Until a refrigerator's condenser is brazed in, both its open tube ends must stay dry and clean. This part closes one end. The tube is 4.76 ±0.08 mm outside, straight for at least 47 mm, and unpainted for the first 20 mm from its end, which is the datum. Over the first 40 mm the nearest fins are 10 mm from the tube's axis. It is pushed on by hand and must come off by hand at 4 to 20 N, but the tube behind it may bend from about 17 N. It is used once, and 400,000 are needed a year.

The pull has to stay between falling off and bending the tube, so only a short part of the bore grips. A band 5 mm long and 4.4 mm across, at the closed end, stretches over the tube. In TPE of 70 Shore A the pull is estimated at 5 to 16 N over the tolerances. The friction is assumed, so first mouldings must be pulled.

The rest of the bore is clear of the tube and opens from 4.9 to 5.4 mm at the mouth, which guides the tube in. A 1 mm cone leads into the band. The bore is 34 mm deep and covers all the bare steel.

The cap is injection moulded, 36 mm long and 8.5 mm across at the mouth, with walls of about 1.5 to 1.8 mm and a 2 mm end. It has about 0.5° of draft outside and in the clear part of the bore. Feeding it at the closed end lets air escape at the mouth.

The model, in OpenSCAD:

```openscad
// Cap. Open toward -Z; the tube's end stops at z = 0.

$fn = 96;

CAP_D = 8.5;
CAP_L = 36;
CAP_DRAFT = 0.5; // degrees
CAP_END = 2;
CAP_EDGE_R = 0.8;
// a short, light seal that pulls off without bending the tail
CAP_BAND_D = 4.4;
CAP_BAND = 5;
CAP_LEAD = 1;
// the rest of the bore is clear of the tube and drafted
CAP_GUIDE_D = 4.9;
CAP_MOUTH_D = 5.4;

mouth = CAP_END - CAP_L;
eps = 0.01;

module cap() {
    steps = $fn / 4;
    // centre of the edge fillet, tangent to the end and the drafted wall
    edge_z = CAP_END - CAP_EDGE_R;
    edge_x = CAP_D / 2 - (edge_z - mouth) * tan(CAP_DRAFT) - CAP_EDGE_R / cos(CAP_DRAFT);

    rotate_extrude()
        polygon(concat(
            [[0, mouth], [CAP_D / 2, mouth]],
            [for (i = [0 : steps])
                let (a = CAP_DRAFT + (90 - CAP_DRAFT) * i / steps)
                [edge_x + CAP_EDGE_R * cos(a), edge_z + CAP_EDGE_R * sin(a)]],
            [[0, CAP_END]]
        ));
}

module bore() {
    rotate_extrude()
        polygon([
            [0, 0],
            [0, mouth - eps],
            [CAP_MOUTH_D / 2, mouth - eps],
            [CAP_MOUTH_D / 2, mouth],
            [CAP_GUIDE_D / 2, -CAP_BAND - CAP_LEAD],
            [CAP_BAND_D / 2, -CAP_BAND],
            [CAP_BAND_D / 2, 0],
        ]);
}

difference() {
    cap();
    bore();
}
```
